The cap closes the back of an electric rod cylinder and holds its ball screw against 3,300 N, push and pull. It is 63.5 mm square, by the mounting standard. Distances run forward from its rear face.
- Two angular contact bearings, 12 x 32 x 10 mm, back to back: one from −1 to 9 mm, one from 19 to 29 mm. A ring M36 x 1, 5 mm long, retains the front one.
- Body tube: seats at 32 mm, with a 48 H7 register 4.5 mm deep. Four M8 screws on a 46.5 mm square, with heads 12 mm across and 23 mm long, sunk 0.5 mm.
- Bumper: 39 mm across, 4 mm thick, with a 40 mm foot; 2 mm stands out in front.
- Belt housing on the rear face: 40 H8 bore, two M4 screws 24 mm either side of the axis, on a line parallel to the side-mounting face.
- Side mounting: two M8 threads at 16 mm, 24 mm apart, 12.7 mm deep.

Everything here hangs on one bore line, so I mill the cap from 6061-T6 and turn the bearing seats, spigot and rear pilot true to each other.

A 10 mm shoulder, 27 mm in bore, stays between the two 32 H7 seats. Each bearing presses on it from its own side, so push and pull both end in solid metal: 3,300 N / 232 mm² = 14 MPa. The threaded ring only keeps the front outer ring in place.

The spigot is 47.96 mm across and 4 mm long. An undercut of 40.4 mm in its recess catches the bumper's foot, so the bumper snaps in. The rear pilot stands 2.5 mm out and also surrounds the end of the rear bearing.

Counterbores 23.5 mm deep sink the long screw heads and leave 8.5 mm under them. The tightest place is beside the side-mounting threads, where 1 mm of wall remains to the nearest counterbore.

The part in CadQuery (millimetres):

```python
"""Rear cap."""

import math
import cadquery as cq

SIDE, CORNER_R, CAP_L = 63.5, 3, 32
BOLT_SQUARE = 46.5
BOLT_D = 8
BOLT_PITCH = 1.25
BOLT_CORE = 6.8
PILOT_D = 40
SIDE_HOLE_GAP = 24
SIDE_HOLE_DEPTH, SIDE_HOLE_DRILLED = 12.7, 15.5
EDGE = 0.5  # edge break and lead-in
SMALL_EDGE = 0.3
FIT = 0.04  # play of a spigot or journal
REGISTER_D = 48
SPIGOT_L = 4
BUMPER_D = 39
BUMPER_SUNK = 2
FOOT_GROOVE_D = 40.4
FOOT_GROOVE_W = 1
M3, M4, M6 = 3, 4, 6
COARSE = {M3: (0.5, 2.5), M4: (0.7, 3.3), M6: (1, 5), BOLT_D: (BOLT_PITCH, BOLT_CORE)}
THRUST_D = 32
THRUST_W = 10
REAR_BEARING_Z = -1
SHOULDER_W = 10
SHOULDER_D = 27
FRONT_BEARING_Z = REAR_BEARING_Z + THRUST_W + SHOULDER_W
RETAINER_Z = FRONT_BEARING_Z + THRUST_W
RETAINER_D = 36
RETAINER_NOSE = 1
CAP_PILOT_L = 2.5
SHANK_HOLE = 8.5
TIE_HEAD = 23
TIE_SUNK = 0.5
TIE_HOLE = 12.5
HOUSING_SCREWS = [(0, -24), (0, 24)]  # they hold housing and motor while the lid is off for a change of belt
HOUSING_TAPPED = 11
HOUSING_DRILLED = 13
BOLTS = [(i * BOLT_SQUARE / 2, j * BOLT_SQUARE / 2) for i, j in ((1, 1), (-1, 1), (-1, -1), (1, -1))]
FRONT = cq.Plane(origin=(0, 0, 0), xDir=(1, 0, 0), normal=(0, 0, -1))
FLANK = cq.Plane(origin=(-SIDE / 2, 0, CAP_L / 2), xDir=(0, 0, 1), normal=(-1, 0, 0))


def turned(points):
    """A half section from (diameter, z) corners, revolved about z."""
    return cq.Workplane("XZ").polyline([(d / 2, z) for d, z in points]).close().revolve(360, (0, 0), (0, 1))


def cone_of(drill):
    """Height of a 118 degree drill point."""
    return drill / 2 / math.tan(math.radians(59))


def tapped_holes(plane, points, size, tapped, drilled):
    """Blind tapped holes, from the plane downward."""
    core = COARSE[size][1]
    hole = turned([(0, 0), (size, 0), (size, -tapped), (core, -tapped), (core, -drilled), (0, -drilled - cone_of(core))]).val()
    return cq.Workplane(plane).pushPoints(points).eachpoint(lambda loc: hole.moved(loc), True)


def spigot(z, way):
    """A cap's spigot, standing on z."""
    d = REGISTER_D - FIT
    return turned([(0, z), (d, z), (d, z + way * (SPIGOT_L - EDGE)), (d - 2 * EDGE, z + way * SPIGOT_L), (0, z + way * SPIGOT_L)])


top = CAP_L + SPIGOT_L
floor = top - BUMPER_SUNK

pilot = turned([
    (0, 0), (PILOT_D - FIT, 0), (PILOT_D - FIT, EDGE - CAP_PILOT_L),
    (PILOT_D - FIT - 2 * EDGE, -CAP_PILOT_L), (0, -CAP_PILOT_L),
])
bore = turned([
    (0, top), (BUMPER_D + 2 * SMALL_EDGE, top), (BUMPER_D, top - SMALL_EDGE), (BUMPER_D, floor),
    (RETAINER_D, floor), (RETAINER_D, RETAINER_Z - RETAINER_NOSE),
    (THRUST_D + 2 * EDGE, RETAINER_Z - RETAINER_NOSE), (THRUST_D, RETAINER_Z - RETAINER_NOSE - EDGE),
    (THRUST_D, FRONT_BEARING_Z), (SHOULDER_D, FRONT_BEARING_Z),
    (SHOULDER_D, FRONT_BEARING_Z - SHOULDER_W), (THRUST_D, FRONT_BEARING_Z - SHOULDER_W),
    (THRUST_D, EDGE - CAP_PILOT_L), (THRUST_D + 2 * EDGE, -CAP_PILOT_L), (0, -CAP_PILOT_L),
])
foot_groove = cq.Workplane("XY", origin=(0, 0, floor)).circle(FOOT_GROOVE_D / 2).extrude(FOOT_GROOVE_W)
side_holes = [(0, j * SIDE_HOLE_GAP / 2) for j in (-1, 1)]

result = (
    cq.Workplane("XY")
    .rect(SIDE, SIDE)
    .extrude(CAP_L)
    .edges("|Z")
    .fillet(CORNER_R)
    .faces("<Z or >Z")
    .edges()
    .chamfer(EDGE)
    .union(spigot(CAP_L, 1))
    .union(pilot)
    .cut(bore)
    .cut(foot_groove)
    .copyWorkplane(cq.Workplane(FRONT))
    .pushPoints(BOLTS)
    .cboreHole(SHANK_HOLE, TIE_HOLE, TIE_SUNK + TIE_HEAD, CAP_L)
    .cut(tapped_holes(FRONT, HOUSING_SCREWS, M4, HOUSING_TAPPED, HOUSING_DRILLED))
    .cut(tapped_holes(FLANK, side_holes, BOLT_D, SIDE_HOLE_DEPTH, SIDE_HOLE_DRILLED))
)
```
